We need the centre conductor of a coaxial RF output. It carries 39 A rms at 13.56 MHz and plugs into a chamber's spring socket.

Heights are from the underside of the box's base, up positive. The socket takes a 24 mm round pin whose tip is at -70. A soft plastic insulator holds the pin: its underside is at -8, its bore is 18 mm and its hub, 36 mm across, ends at +16. The hub has a 4 mm cross-hole at +4 for a plastic dowel 35 mm long. A copper strap, 1 mm thick, lies on the pin's top at +25 and is bolted with one M6 screw.

Plugging in pushes the pin up; unplugging pulls it down. Tightening the strap must not load the insulator or the dowel. Room air, 300 a year.

The pin is round but for two spanner flats, so it is turned from C360 brass, which cuts and threads cleanly. It gets 10 µm of silver: the skin depth in silver is 17 µm, so the plating carries a good share of the current.

The 24 mm part ends in a shoulder at -8. It bears on the insulator's underside and takes the push of plugging in. Above it a 17.8 mm neck passes the 18 mm bore with 0.2 mm play. The cross-hole is reamed to 3.96 mm, so the dowel grips the pin, and it takes the pull of unplugging.

Two flats, 15 mm across and 7 mm high, stand clear above the hub. A spanner there takes the M6 tightening torque, which the plastic dowel could not. The M6 thread is 13 mm deep and ends 6 mm above the cross-hole. A 1.5 mm chamfer leads the tip into the socket.

CAD program (FreeCAD, mm):

```python
"""Output pin. A plastic dowel keys it to the insulator; a spanner holds it while the strap is tightened."""

import FreeCAD as App
import Part
from FreeCAD import Vector

PLAY = 0.2
DISC_T = 8
LEAD_IN = 1.5
PIN_D, PIN_NECK, PIN_TIP = 24, 18, -70  # plugs into the chamber's contact socket
PIN_TOP, PIN_FLATS, FLATS_L, DOWEL_D, DOWEL_L, DOWEL_Z = 25, 15, 7, 4, 35, 4
DOWEL_FIT = DOWEL_D - 0.04
TAP_DEPTH = 13
XP = Vector(1, 0, 0)


def rod(d, z0, z1):
    return Part.makeCylinder(d / 2, z1 - z0, Vector(0, 0, z0))


def spanner_flats(across, top):
    return [
        Part.makeBox(across, 2 * across, FLATS_L, Vector(x, -across, top - FLATS_L))
        for x in (-1.5 * across, across / 2)
    ]


p = rod(PIN_D, PIN_TIP, -DISC_T)
tip = [e for e in p.Edges if abs(e.CenterOfMass.z - PIN_TIP) < 0.01]
p = p.makeChamfer(LEAD_IN, tip)
p = p.fuse(rod(PIN_NECK - PLAY, -DISC_T, PIN_TOP)).removeSplitter()
p = p.cut(rod(6, PIN_TOP - TAP_DEPTH, PIN_TOP))
for flat in spanner_flats(PIN_FLATS, PIN_TOP):
    p = p.cut(flat)
p = p.cut(Part.makeCylinder(DOWEL_FIT / 2, DOWEL_L, Vector(-DOWEL_L / 2, 0, DOWEL_Z), XP))

result = p
Part.show(result)
```
